A welded cradle hangs under a 180 mm square cross tube and carries one side of a planter lift. You design the piece that lies against the tube's underside and ties the others together. Datum: the tube's centre line, x rearward. The cradle's front plate has its inner face at x = -93, and its back plate begins at x = 90. Below hang a 20 mm lug in the middle, which holds a hydraulic cylinder, and two 10 mm hanger plates with outer faces 41 mm either side of the middle. All are welded to your piece. The cylinder pushes or pulls along x with up to 34 kN, 175 mm below the tube's centre line, and this force must cross from the lug to the hangers. M16 clamp bolts pass with their centres 68 mm from the middle. Outdoor use; ten pieces a year.

Force enters at the middle lug and leaves through two hangers, 21 mm to either side. The piece therefore works in shear across two narrow strips, along most of its length. As the cylinder acts below the piece, the lug also rocks fore and aft, and this bends the strips.

A flat plate does this: 183 x 100 x 10 mm, laser-cut from S355, with no holes. The length fills the space between front and back plate, so both can be welded to its ends. The width leaves 9 mm outside each hanger for a weld, and 10 mm to the clamp bolts.

Half of 34 kN crosses each strip. Over 160 mm of weld length and 10 mm of thickness that is about 11 MPa. The rocking asks for more: 34 kN acts 80 mm below the plate's middle plane, which gives 2.7 kN m. Fully yielded, a 10 mm plate of S355 carries 355 x 10² / 4 = 8,900 N mm per mm of length, or 420 N/mm at a lever of 21 mm. With one half of the length pulled down and the other pushed up, both strips together carry 2 x 420 x 80 x 80 = 5.4 kN m, twice the need, without counting the end plates' help. The thickness is set by this bending and by the welding, more than by the shear. Square corners are enough, as the neighbouring plates cover both ends.

The part in build123d (millimetres):

```python
"""Cradle floor. z = 0 is its top face, on the tube's underside, 90 mm below the tube's centre line."""

from build123d import *

MAIN = 180
PLATE = 10
TUBE_PLAY = 3
CRADLE_WIDTH = 100
CRADLE_FRONT = -MAIN / 2 - TUBE_PLAY - PLATE


def block(x, y, z, radius=0, mode=Mode.ADD):
    """A block between two values on each axis, its upright edges rounded."""
    with BuildSketch(Plane.XY.offset(z[0])) as sketch:
        with Locations((sum(x) / 2, sum(y) / 2)):
            RectangleRounded(x[1] - x[0], y[1] - y[0], radius) if radius else Rectangle(x[1] - x[0], y[1] - y[0])
    extrude(sketch.sketch, z[1] - z[0], mode=mode)


with BuildPart() as part:
    block((CRADLE_FRONT + PLATE, MAIN / 2), (-CRADLE_WIDTH / 2, CRADLE_WIDTH / 2), (-PLATE, 0))

result = part.part
```
